- Carries the middle of a regulator's diaphragm and, on top, the pin that opens the valve. Paint above, air below.
- Datum: the face that presses on the diaphragm stack, z up.
- Stack below: gasket, film, diaphragm and washer, 6.3 mm in all, 17.6 mm bore, the washer being the lowest 3 mm. The diaphragm must be backed out to 49 mm diameter.
- A 7/16-20 nut, 13.5 mm long, clamps the stack with about 6.4 kN. It must never bottom on the stem, even when the stack settles.
- Pin: 2.5 mm press-fit foot, 6 mm long, its shoulder at z 5.5.
- Above: a roof, flat at z 8.5 out to 20 mm diameter and then falling as a cone to z 3 at 67 mm, with paint entering by an 8 mm hole in its centre. The stem must stop against it after 1.7 mm, under 1.85 kN, and still let paint past through at least 20 mm².
- Something must hold the stem while the nut is tightened.
- Quantity: 2,000 a year.

Paint on one side and several turned diameters suggest 303 stainless, turned from bar and passivated.

The head is 49 mm across, with a rounded lower edge, and rises as a cone to an 18 mm crown at z 6.8, which sets the 1.7 mm of lift. Two crossed slots, 7 mm wide and 1.3 mm deep, leave four exits of 36 mm² in all when the crown is against the roof. The four lands left have 58 mm², so 1.85 kN gives 32 MPa. A cross-shaped key in the same slots holds the stem against the nut.

The 17.4 mm shank centres the stack and ends at z −4.8, halfway through the washer. The nut thus has 1.5 mm to follow as the stack settles. Behind the thread is a 9.4 mm relief: 6.4 kN on 69 mm² is 92 MPa.

The pin's hole is 7.5 mm deep, so the foot never bottoms and the shoulder sets its height.

CAD program (FreeCAD, mm):

```python
"""Stem."""

from math import radians, tan
import FreeCAD as App
import Part
from FreeCAD import Vector

INCH = 25.4
STEM_THREAD_D, STEM_THREAD_PITCH = 11.11, INCH / 20  # 7/16-20 UNF
CARBIDE_POINT = 140
DISC_D, DISC_EDGE, CONE_H = 49, 2, 5.5
CROWN_D, CROWN_H, CROWN_SLOT = 18, 6.8, 7  # the slots pass the paint, and take a cross key against the jam nut
SHANK_D, SHANK_L, STEM_RELIEF_D, STEM_RELIEF_W = 17.4, 21.5, 9.4, 2
SHANK_PLAIN = 4.8  # ends halfway through the backing washer, so that the jam nut never meets it
PIN_FOOT_D = 2.5
PIN_HOLE_L, PIN_LEAD = 7.5, 0.2


def drill_point(d, angle=CARBIDE_POINT):
    return d / 2 / tan(radians(angle / 2))


def drilled(d, depth, top=0, angle=CARBIDE_POINT):
    """The floor of a drilled hole, as (diameter, z) points."""
    return [(d, top - depth), (0, top - depth - drill_point(d, angle))]


def turned(points):
    """A turned shape about the z axis, from (diameter, z) points."""
    outline = [Vector(d / 2, 0, z) for d, z in points]
    face = Part.Face(Part.makePolygon(outline + outline[:1]))
    return face.revolve(Vector(0, 0, 0), Vector(0, 0, 1), 360)


STEM_SHANK = [(STEM_THREAD_D - 2 * STEM_THREAD_PITCH, -SHANK_L), (STEM_THREAD_D, STEM_THREAD_PITCH - SHANK_L),
              (STEM_THREAD_D, -SHANK_PLAIN - STEM_RELIEF_W), (STEM_RELIEF_D, -SHANK_PLAIN - STEM_RELIEF_W),
              (STEM_RELIEF_D, -SHANK_PLAIN), (SHANK_D, -SHANK_PLAIN), (SHANK_D, 0)]

stem = turned([(0, -SHANK_L), *STEM_SHANK, (DISC_D, 0), (DISC_D, DISC_EDGE), (CROWN_D, CONE_H), (CROWN_D, CROWN_H),
               (0, CROWN_H)])
disc_rim = [e for e in stem.Edges if isinstance(e.Curve, Part.Circle)
            and abs(e.Curve.Radius - DISC_D / 2) < 1e-6 and abs(e.Curve.Center.z) < 1e-6]
stem = stem.makeFillet(DISC_EDGE / 2, disc_rim)

slot = Part.makeBox(DISC_D, CROWN_SLOT, CROWN_H, Vector(-DISC_D / 2, -CROWN_SLOT / 2, CONE_H))
stem = stem.cut(slot).cut(slot.rotated(Vector(0, 0, 0), Vector(0, 0, 1), 90))

pin_hole = turned([(0, CONE_H), (PIN_FOOT_D + 2 * PIN_LEAD, CONE_H), (PIN_FOOT_D, CONE_H - PIN_LEAD),
                   *drilled(PIN_FOOT_D, PIN_HOLE_L, CONE_H)])

result = stem.cut(pin_hole).removeSplitter()
Part.show(result)
```
